Please design the outer clamp for the robot's squeegee. It presses a rubber strip, 1,223 long and 3 thick, against a 20 x 4 aluminium bar behind it, evenly enough that the lip doesn't wave.

From the strip's middle, M4 screws into the bar stand at ±67, ±201, ±335, ±469 and ±603. Longer M4 screws through posts into the hood stand at ±102, ±138 and ±555. All lie on one line at the bar's mid-height. Button heads are 7.6 across. Two steel stop pads, 52 x 15, lie against the clamp's outer side at ±120 and push on it with 105 N each; something should keep them from turning. Outdoors and always wet; 300 pieces a year.

Between screws 134 apart, a flat 20 x 2 strip would bow away from the rubber: its second moment is only 13 mm⁴. Standing flanges on the same strip raise it to about 630. So I take a U of 6063, 20 high, 10 deep and 2 thick, with its flat back on the rubber and its flanges pointing away.

The U earns its shape twice. It is 16 wide inside, so a 15 mm stop pad drops in with 0.5 each side and can't turn, and the ordinary screw heads sit down between the flanges, out of harm's way.

It is sawn to the strip's 1,223, so the clamp reaches as far as the rubber. Sixteen 4.5 holes go through the back at the given places. No milling and no bending; a plain 6063 section is enough against water.

The part in CadQuery (millimetres):

```python
"""Squeegee channel."""

import cadquery as cq

SIDES = (-1, 1)  # left, right
CLEAR = {3: 3.4, 4: 4.5, 5: 5.5, 6: 6.6, 8: 9.0}
STOP_X = 120
PAD_SCREW_X = 18
WIPER_X = 611.5
WIPER_H = 20
WIPER_W = 10
WIPER_WALL = 2
WIPER_SCREW_X, WIPER_END_X, PAD_X = [134 * (k - 4.5) for k in range(10)], [-555, 555], [s * STOP_X + e * PAD_SCREW_X for s in SIDES for e in SIDES]
WIPER_POST_X = WIPER_END_X + PAD_X


def squeegee_section():
    h, t = WIPER_H / 2, WIPER_WALL
    return cq.Workplane("YZ").polyline([(0, -h), (0, h), (-WIPER_W, h), (-WIPER_W, h - t), (-t, h - t), (-t, t - h), (-WIPER_W, t - h), (-WIPER_W, -h)]).close()


holes = (
    cq.Workplane("XZ")
    .pushPoints([(x, 0) for x in WIPER_SCREW_X + WIPER_POST_X])
    .circle(CLEAR[4] / 2)
    .extrude(WIPER_WALL)
)

channel = squeegee_section().extrude(WIPER_X, both=True).cut(holes)

result = channel
```
